Closes the tank of a crop-spraying drone and lets air in while the pumps empty it.

- Neck: male thread 116 × 3 mm, 20 mm high, open to 100 mm. A ring gasket, 116.6 mm across outside, lies on its rim, 1.7 mm thick when squeezed, and must stay in the cap when the cap is off.
- Air: the pumps draw 24 l/min. An umbrella valve lets air in and no liquid out. It has a 30 mm disc that closes from inside, and a 6 mm stem that buttons into a wall 3 mm thick.
- Opened and shut by hand, in wet gloves, at every filling.
- Water-based crop chemicals, sun, hosing.
- The maker's mould tools cannot unscrew a thread.
- 3,000 a year.

Crop chemicals and sliding threads suit polypropylene, moulded. It must be a UV-stabilised grade, since plain polypropylene turns brittle in the sun. As the tools cannot unscrew, the core is plain, and the thread and the gasket's seat are turned afterwards.

The skirt is 21 mm deep. The thread starts 6 mm below the roof, which leaves a plain recess for the gasket, and engages the neck over about 15 mm, or five turns.

The roof is 3 mm thick, as the valve's stem requires, with a 6 mm hole in its middle. Round it are eight 4.5 mm air holes on a 19 mm circle, all under the 30 mm disc. Their 127 mm² pass 24 l/min at about 3 m/s, so the tank is not sucked in.

For wet gloves there are 18 ribs round the skirt, above a 130 mm flange that also stiffens the open end. The wall outside the thread is about 2.5 mm.

The model, in CadQuery:

```python
"""Filler cap."""

import cadquery as cq

FILLER_D = 116
CAP_D = 130
CAP_H = 24
VENT_PCD = 19
VENT_HOLE = 4.5
VENT_COUNT = 8
CAP_SKIRT = CAP_H - 3


def cap_moulding():
    """z = 0 is the face that presses the gasket."""
    r = FILLER_D / 2
    cap = (
        cq.Workplane("XZ")
        .polyline([
            (3, 0),
            (r, 0),
            (r, -CAP_SKIRT),
            (CAP_D / 2, -CAP_SKIRT),
            (CAP_D / 2 - 0.1, 3 - CAP_SKIRT),
            (r + 2.6, 3 - CAP_SKIRT),
            (r + 2.3, 3),
            (3, 3),
        ])
        .close()
        .revolve(360, (0, 0), (0, 1))
        .faces(">Z")
        .edges(cq.selectors.RadiusNthSelector(-1))
        .fillet(3)
    )

    # grip ribs
    x0, x1 = r + 1.5, CAP_D / 2 - 0.6
    z0, z1 = 2 - CAP_SKIRT, -0.5
    rib = (
        cq.Workplane("XY", origin=((x0 + x1) / 2, 0, z0))
        .placeSketch(cq.Sketch().rect(x1 - x0, 2.6).vertices().fillet(1))
        .extrude(z1 - z0, taper=1)
    )
    for k in range(18):
        cap = cap.union(rib.rotate((0, 0, 0), (0, 0, 1), 20 * k + 10))

    vents = (
        cq.Workplane("XY")
        .polarArray(VENT_PCD / 2, 45, 360, VENT_COUNT)
        .circle(VENT_HOLE / 2)
        .extrude(3)
    )
    return cap.cut(vents)


result = cap_moulding()
```
